A geared motor steers the drive wheel of a driverless truck through one open pair of spur gears. You design the small one.

The large gear has 90 teeth of module 3, with a 20° pressure angle. It is 25 mm wide, in quenched and tempered 42CrMo4. The shafts are 162 apart. At its peak the large gear needs 400 N m, in both directions, and it swings 90° each way all day.

The motor's shaft is 20 in diameter, with a 25 shoulder above, a 6 by 6 by 20 parallel key, and a 28 mm end washer below. The drive bay is dusty.

The 162 mm between the shafts leaves 18 teeth for the pinion, a 5:1 step. With 18 teeth at 20° there is no undercut.

Peak torque on the pinion is 400 / 5 = 80 N m, or 3.0 kN at its 27 mm pitch radius. It is 25 wide like its mate, and 24 in mesh allow for a millimetre of offset in height. Bending at the tooth root is about 3,000 / (24 × 3 × 0.31) = 134 MPa.

In a full sweep of 180° the pinion makes 2.5 turns, so each of its teeth meshes two or three times for once on each of the mate's working teeth, in dust, and wear decides the steel. I take 16MnCr5: turned, hobbed, broached for the key and case-hardened. The 20 mm bore is then ground, because hardening moves it.

The keyway is 2.8 deep and leaves over 10 mm of steel to the tooth root. Both ends of the bore have a 0.8 lead-in.

The part in CadQuery (millimetres):

```python
"""Steering pinion."""

import math
import cadquery as cq

STEER_M = 3
STEER_TEETH = (18, 90)
LEAD_IN = 0.8


def polar(r, angle):
    return r * math.cos(math.radians(angle)), r * math.sin(math.radians(angle))


def gear(module, teeth, backlash):
    """Involute teeth, 20 degrees, with one tooth on +x."""
    pitch = module * teeth / 2
    base, tip, root = pitch * math.cos(math.radians(20)), pitch + module, pitch - 1.25 * module
    involute = lambda r: math.degrees(math.sqrt((r / base) ** 2 - 1) - math.acos(base / r))
    half = lambda r: math.degrees((math.pi * module / 2 - backlash) / (2 * pitch)) + involute(pitch) - involute(max(r, base))
    start = max(base, root + 0.3 * module)
    radii = [start + (tip - start) * f for f in (0, 0.15, 0.4, 0.7, 1)]
    step = 360 / teeth
    outline = cq.Workplane("XY").moveTo(*polar(root, -half(start)))
    for k in range(teeth):
        a = k * step
        outline = (
            outline.lineTo(*polar(start, a - half(start)))
            .spline([polar(r, a - half(r)) for r in radii[1:]], includeCurrent=True)
            .threePointArc(polar(tip, a), polar(tip, a + half(tip)))
            .spline([polar(r, a + half(r)) for r in reversed(radii[:-1])], includeCurrent=True)
            .lineTo(*polar(root, a + half(start)))
            .threePointArc(polar(root, a + step / 2), polar(root, a + step - half(start)))
        )
    return outline.close()


module = STEER_M
teeth = STEER_TEETH[0]
width = 25
bore = 20
key = (6, 12.8)

keyway = cq.Workplane("XY").box(key[1], key[0], width, centered=(False, True, False))

result = (
    gear(module, teeth, 0.06 * module)
    .extrude(width)
    .faces(">Z")
    .workplane(origin=(0, 0, 0))
    .hole(bore)
    # Chamfers at the mouths of the bore.
    .edges(cq.selectors.RadiusNthSelector(0))
    .chamfer(LEAD_IN)
    .cut(keyway)
)
```
